In a pump head whose bed lifts 15.9 mm for a tube change, the crank sits on the end of a hand-turned camshaft and pulls on a link that is tied to the fixed base. The camshaft's end is 7.03 mm across and 3 mm long, with a flat 2.5 mm from its axis that faces the lever's way; the link hangs on a 4 mm m6 pin that must stand 7 degrees past top dead centre when the lever is shut, which is 79.5 degrees anticlockwise from the lever, seen from the front. There is 3.3 mm between the bed block's thrust face and the base, and 13.5 mm to each side of the axis. A stiff tube pushes the bed up with 100 N, the lever can bring 985 N mm, and production is 2,000 a year.

Half a turn moves the bed by twice the pin's height over the camshaft. With the pin 7 degrees past dead centre, a throw of 8 mm gives 2 x 8 x cos 7 = 15.9 mm, as asked.

The part is flat, so I laser-cut it from 3 mm stainless 304, which leaves 0.3 mm of the space free. A laser edge is too rough for press fits, so both holes are cut small. The pin's is reamed to 3.97 mm and the camshaft's broached to 7 mm with its flat. That flat fixes the pin's angle to the lever, and the shaft can't slip in the hole.

Round the shaft the outline has a radius of 6.5 mm and round the pin 4 mm, joined by straight tangents. Out to the edge, at least 3 mm of metal is left round the shaft and 2 mm round the pin; between the two holes there is 8 - 3.5 - 2 = 2.5 mm. The reach of 12 mm clears the sides by 1.5 mm. Through the shaft's hole the full torque gives 985 / 71 = 14 MPa.

The model, in CadQuery:

```python
"""Crank, seen from the front (+Z) with its pin straight above the camshaft; with the lever shut it stands 7 degrees clockwise from this."""

import math
import cadquery as cq

DISC_T = 3
TIGHT = 0.03
CAM_SEAT = 7
CAM_FLAT = 2.5
THROW = 8
PAST_CENTRE = 7
LEVER_TILT = 3.5  # the grip rises a little from the camshaft
PIN_D = 4
EYE_R = 4
HUB_R = 6.5


def crank_hole():
    half = math.sqrt((CAM_SEAT / 2) ** 2 - CAM_FLAT ** 2)
    return (
        cq.Workplane("XY")
        .transformed(rotate=(0, 0, PAST_CENTRE + LEVER_TILT))
        .moveTo(CAM_FLAT, -half)
        .lineTo(CAM_FLAT, half)
        .threePointArc((-CAM_SEAT / 2, 0), (CAM_FLAT, -half))
        .close()
        .extrude(DISC_T)
    )


def crank_blank():
    lean = (HUB_R - EYE_R) / THROW
    out = (1 - lean ** 2) ** 0.5
    return (
        cq.Workplane("XY")
        .moveTo(HUB_R * out, HUB_R * lean)
        .lineTo(EYE_R * out, THROW + EYE_R * lean)
        .threePointArc((0, THROW + EYE_R), (-EYE_R * out, THROW + EYE_R * lean))
        .lineTo(-HUB_R * out, HUB_R * lean)
        .threePointArc((0, -HUB_R), (HUB_R * out, HUB_R * lean))
        .close()
        .extrude(DISC_T)
    )


crank = (
    crank_blank()
    .cut(crank_hole())
    .faces(">Z")
    .workplane(origin=(0, THROW, 0))
    .hole(PIN_D - TIGHT)
)

result = crank
```
